- The rail on which a hand splint is set to the patient's forearm length.
- All distances are from the elbow's axis. The bar starts on a steel foot plate at 68 mm.
- A square tube with a 10.3 mm bore slides on it and carries the splint. The palm must be settable from 270 to 390 mm.
- The tube's mouth is 175 mm short of the palm; its closed end is 54 mm beyond the palm.
- A stop screw with a 4 mm tip enters the tube's side 36 mm from the mouth. It must keep the tube from coming off.
- Worst load: 64 N sideways at the palm, at 390 mm. Its line passes 110 mm from the bar's axis, so it also twists the bar.
- 300 a year.

At the foot the load bends the bar with 64 × (390 - 68) = 20.6 N·m. A 10 mm square bar fills the tube's bore with 0.3 mm of play and sees about 125 MPa of bending there. The twist of 64 × 0.11 = 7 N·m adds 34 MPa of shear, which makes an equivalent stress of about 140 MPa. S355 covers that well, and cold-drawn square bar comes to size: it is sawn to length, its edges are rounded to 1 mm and the stop's groove is milled.

The bar ends at 324 mm. That is where the tube's closed end arrives with the palm at 270 mm, so the bar itself is the inner stop. At full reach 109 mm still sits in the tube.

The outer stop is a groove in one side, 4.2 mm wide and 1.5 mm deep, between centres at 130 and 251 mm. The screw's tip meets its end at 390 mm. The groove weakens a loaded face, but the moment has dropped to 17 N·m where it begins, so the bending stress is again about 125 MPa. With the twist, taken on the 8.5 × 10 mm that the groove leaves, it comes to about 150 MPa, still under half of what S355 yields at.

The model, in OpenSCAD:

```openscad
/* Forearm bar. */

$fn = 96;

GRIP = 305;  // elbow axis to the palm
GRIP_RANGE = [270, 390];
GROOVE_W = 4.2;
GROOVE_DEPTH = 1.5;
BAR_CORNER = 1;
SLIDER_T = 10;
SLIDER_X = 52;
BAR_FOOT = [14, 6];
FORE_BAR = 10;
FORE_BAR_END = 324;
FORE_STOP_X = 166;
eps = 0.01;

function travel(setting, limits) = [for (limit = limits) limit - setting];

// A round-ended groove along z between two centres, in the -y face.
module groove(face, ends, width = GROOVE_W, depth = GROOVE_DEPTH) {
    hull()
        for (z = ends)
            translate([0, depth - face, z])
                rotate([90, 0, 0])
                    cylinder(d = width, h = depth + eps);
}

module square_bar(side, start, end) {
    translate([0, 0, start])
        linear_extrude(end - start)
            offset(r = BAR_CORNER)
                offset(delta = -BAR_CORNER)
                    square(side, center = true);
}

BAR_ROOT = SLIDER_X + SLIDER_T + BAR_FOOT[1];
FORE_GROOVE = [for (move = travel(GRIP, [GRIP_RANGE[0] - 1, GRIP_RANGE[1]])) FORE_STOP_X + move];

difference() {
    square_bar(FORE_BAR, BAR_ROOT, FORE_BAR_END);
    groove(FORE_BAR / 2, FORE_GROOVE);
}
```
